A flexible fabric boot closes the gap between a cart's deck and a hydraulic motor that tilts in it. Something must clamp the boot's flange to the deck's underside.

- Boot flange: 2 mm thick, 250 mm outside. The boot's wall hangs from the flange's inner edge and is 216 mm in outside diameter.
- Deck opening: 212 mm, with four extra bites of 40 mm radius. Their centres lie 75 mm from the middle, 55° either side of the transverse axis. The motor's corners swing into them, so they must stay open.
- Deck holes for M6 screws: eight on a 234 circle, at 32° and 68° either side of the transverse axis, at both ends of it.
- Surrounding sheet metal leaves a 254 mm opening.
- Load: only the slight suction of a debris pump. Seawater, aluminium deck.
- 36 a year.

Clamping a soft flange evenly takes a stiff ring and close screws, not strength. I laser-cut it from 3 mm 5052-H32, the deck's own family of metal, so the two don't corrode each other. It is tumbled, to spare the fabric from sharp edges, and anodised.

The outside matches the flange at 250 mm and leaves 2 mm all round in the opening. The bore is 218 mm, 1 mm clear of the boot's wall on each side.

The four 40 mm bites are repeated in the ring, because they reach 115 mm from the middle and the bore only 109. The band is 10 mm wide at its narrowest there. Eight 6.6 mm holes follow the deck's pattern, and the nearest stays 3.7 mm from a bite.

The part in OpenSCAD (millimetres):

```openscad
// Boot ring.

$fn = 360;

CLEAR_6 = 6.6;
// in deck and boot ring: room for the corners of a tilted motor
SCALLOP_R = 40;
SCALLOP_AT = 75;
SCALLOP_ANGLE = 55;
WALL_T = 3;
BOOT_RING_D = 250;
BOOT_RING_BORE = 218;
BOOT_CIRCLE = 234;
BOOT_ANGLES = [32, 68];

function polar(r, angle) = [r * cos(angle), r * sin(angle)];

BOOT_SCREWS = [for (half = [0, 180], side = [-1, 1], angle = BOOT_ANGLES) polar(BOOT_CIRCLE / 2, half + side * angle)];
SCALLOPS = [for (half = [0, 180], side = [-1, 1]) polar(SCALLOP_AT, half + side * SCALLOP_ANGLE)];

module ring() {
    linear_extrude(WALL_T)
        difference() {
            circle(d = BOOT_RING_D);
            circle(d = BOOT_RING_BORE);
            for (p = SCALLOPS)
                translate(p) circle(SCALLOP_R);
            for (p = BOOT_SCREWS)
                translate(p) circle(d = CLEAR_6, $fn = 96);
        }
}

ring();
```
